We need the case that closes a small rover's gearbox and hangs it between two upright plates. Positions are (across, up) in mm from the output axis; depth is from the gears' mid-plane.

- Lay shafts: 25.5 and 51 up. Gear tips: 35, 35 and 41.6 across, within ±11 depth.
- Motor pinions: (±19, 68.7).
- Bearings 5 × 11 × 5 start at depth +11, with 0.2 float. The output shaft passes through.
- Motor plate at depth −11: M3 threads at (±25, 26) and (±32, 78); 3 mm dowels, 6 proud, at (21, 13) and (−34, 68).
- Motor screws at (±27.5, 59.6) and (±10.5, 77.9) must be reachable with the case shut.
- Plates at ±50 across: 3.4 holes 8 up at depth 0 and 73 up at depth ±24; a 4.2 locating hole 64 up and a slot 15 up.

Load: 1.8 N m and 340 g of motors. Grease inside, dust outside. Five a year.

The case combines a gear cover, three bearing seats and feet reaching out to both plates. At five a year I sinter it in PA12 as one piece, then ream the seats and dowel holes in one jig so that the shafts stay parallel.

The outline is a belt round the output gear and the two motor pinions. The side wall is 2.5 mm and leaves 2 mm round the output gear. The end wall is 6 mm, enough for a 5.2 mm deep seat that gives the bearing its 0.2 mm float, with a 9 mm hole beyond. Each seat is 10.93 mm, tight on the 11 mm ring, and ends in an undercut so the ring goes fully home.

Screws run through 7.5 mm columns to the motor plate. Four 6.4 mm holes let a key reach the motor screws; a rubber blanking plug in each keeps the dust out and must go back after the key.

On each side, 10 mm thick feet carry two 4 mm pegs. The pegs locate the case in the hole and slot before the 2.3 mm pilot holes take tapping screws.

The model, in CadQuery:

```python
"""Gearbox case. The model's x is across, its y up and its z the depth; the output axis is at y = 92, so every height is 92 more than the brief's. The loops in make_gearbox_case call the height z and the depth y."""

import math
import cadquery as cq

B685 = (5, 11, 5, 6.9)  # bore, outside, width, inner ring
SEAT_685 = B685[1] - 0.07  # in nylon: still tight after 30 K of warming
SEAT_RELIEF = 1.3
CLEAR = 3.4
PILOT = 2.3
MOTOR_HOLES = 25
FRAME_IN = 50
GEARBOX_FOOT_Z, GEARBOX_SCREW, GEARBOX_PEGS_Z = 100, (24, 165), (107, 156)
PEG_D = 4
PEG_L = 2.5
MOTOR_M, MOTOR_PINION_Z, SPUR_Z = 0.8, 15, 50
PLUG_HOLE_D = 6.4
GEAR_M = 1
PINION_Z = 18
WHEEL_Z = 33
OUTPUT_Z, MOTOR_X, CASE_IN, CASE_OUT, CASE_FLOAT = 92, 19, 11, 17, 0.2
LAY_Z = [OUTPUT_Z + k * GEAR_M * (PINION_Z + WHEEL_Z) / 2 for k in (2, 1)]
MOTOR_Z = LAY_Z[0] + math.sqrt((MOTOR_M * (MOTOR_PINION_Z + SPUR_Z) / 2) ** 2 - MOTOR_X**2)
MOTOR_LEAN = math.degrees(math.atan2(MOTOR_X, MOTOR_Z - LAY_Z[0]))
CASE_CIRCLES = [(0, OUTPUT_Z, 22), (MOTOR_X, MOTOR_Z, 20), (-MOTOR_X, MOTOR_Z, 20)]
CASE_SCREWS, CASE_DOWELS = [(25, 118), (-25, 118), (32, 170), (-32, 170)], [(21, 105), (-34, 160)]
MOTOR_SCREWS = [(s * (MOTOR_X + k * MOTOR_HOLES / 2 * math.cos(math.radians(MOTOR_LEAN))), MOTOR_Z - k * MOTOR_HOLES / 2 * math.sin(math.radians(MOTOR_LEAN))) for s in (1, -1) for k in (1, -1)]
LEAD_IN = 0.4  # the chamfer at the mouth of a seat


def belt(circles, plane):
    """The outline, on the workplane, of a belt round circles (x, y, r), listed anticlockwise."""
    touches = []
    for (x0, y0, r0), (x1, y1, r1) in zip(circles, circles[1:] + circles[:1]):
        a = math.atan2(y1 - y0, x1 - x0) - math.acos((r0 - r1) / math.hypot(x1 - x0, y1 - y0))
        touches += [(x + r * math.cos(a), y + r * math.sin(a)) for x, y, r in ((x0, y0, r0), (x1, y1, r1))]
    sketch = plane.moveTo(*touches[0])
    for k in range(0, len(touches), 2):
        sketch = sketch.lineTo(*touches[k + 1]).tangentArcPoint(touches[(k + 2) % len(touches)], relative=False)
    return sketch.close()


def pins(d, points, start, end):
    """Cylinders along z at points, from start to end."""
    return cq.Workplane("XY", origin=(0, 0, start)).pushPoints(points).circle(d / 2).extrude(end - start)


def turned(points):
    """The outline (radius, z) revolved about z."""
    return cq.Workplane("XZ").polyline(points).close().revolve(360, (0, 0), (0, 1))


GEARBOX_SCREWS = [(0, GEARBOX_FOOT_Z)] + [(s * GEARBOX_SCREW[0], GEARBOX_SCREW[1]) for s in (1, -1)]


def make_gearbox_case():
    back = cq.Workplane("XY").workplane(offset=-CASE_IN)
    case = belt(CASE_CIRCLES, back).extrude(CASE_IN + CASE_OUT)
    (ear, high), (low_peg, high_peg) = GEARBOX_SCREW, GEARBOX_PEGS_Z
    for z in (GEARBOX_FOOT_Z, high):
        case = case.union(cq.Workplane("YZ").center(z, 0).circle(5).extrude(FRAME_IN, both=True))

    for s in (1, -1):  # the feet that stand on the frames
        plane = cq.Workplane("YZ").workplane(offset=s * (FRAME_IN - 5))
        case = case.union(belt([(high_peg, 0, 4), (high, -ear, 5.5), (high, ear, 5.5)], plane).extrude(5, both=True))
        plane = cq.Workplane("YZ").workplane(offset=s * (FRAME_IN - 5))
        case = case.union(belt([(GEARBOX_FOOT_Z, 0, 5.5), (low_peg, 0, 4)], plane).extrude(5, both=True))
        for z in GEARBOX_PEGS_Z:
            peg = (
                cq.Workplane("YZ", origin=(s * FRAME_IN, z, 0))
                .circle(PEG_D / 2)
                .extrude(s * PEG_L)
                .faces(">X" if s > 0 else "<X")
                .edges()
                .chamfer(0.5)
            )
            case = case.union(peg)

    back = cq.Workplane("XY").workplane(offset=-CASE_IN)
    case = case.cut(belt([(x, z, r - 2.5) for x, z, r in CASE_CIRCLES], back).extrude(2 * CASE_IN))
    case = case.union(pins(7.5, CASE_SCREWS + CASE_DOWELS, -CASE_IN, CASE_IN))
    case = case.cut(pins(CLEAR, CASE_SCREWS, -CASE_IN, CASE_OUT))
    case = case.cut(pins(6.2, CASE_SCREWS, CASE_OUT - 3, CASE_OUT))
    case = case.cut(pins(PLUG_HOLE_D, MOTOR_SCREWS, CASE_IN, CASE_OUT))

    r = 3.02 / 2
    dowel_seat = turned([
        (0, -CASE_IN),
        (r + LEAD_IN, -CASE_IN),
        (r, -CASE_IN + LEAD_IN),
        (r, -CASE_IN + 8),
        (0, -CASE_IN + 8),
    ])
    for x, z in CASE_DOWELS:
        case = case.cut(dowel_seat.translate((x, z, 0)))

    # a reamed seat with an undercut at its floor, so that the ring goes right home
    r, floor = SEAT_685 / 2, CASE_IN + B685[2] + CASE_FLOAT
    bearing_seat = turned([
        (0, CASE_IN),
        (r + LEAD_IN, CASE_IN),
        (r, CASE_IN + LEAD_IN),
        (r, floor - SEAT_RELIEF),
        (r + 0.4, floor - SEAT_RELIEF),
        (r + 0.4, floor),
        (4.5, floor),
        (4.5, CASE_OUT),
        (0, CASE_OUT),
    ])
    for z in (OUTPUT_Z, *LAY_Z):
        case = case.cut(bearing_seat.translate((0, z, 0)))

    for s in (1, -1):
        case = case.cut(
            cq.Workplane("YZ", origin=(s * FRAME_IN, 0, 0))
            .pushPoints([(z, y) for y, z in GEARBOX_SCREWS])
            .circle(PILOT / 2)
            .extrude(-s * 11.5)
        )
    return case


result = make_gearbox_case()
```
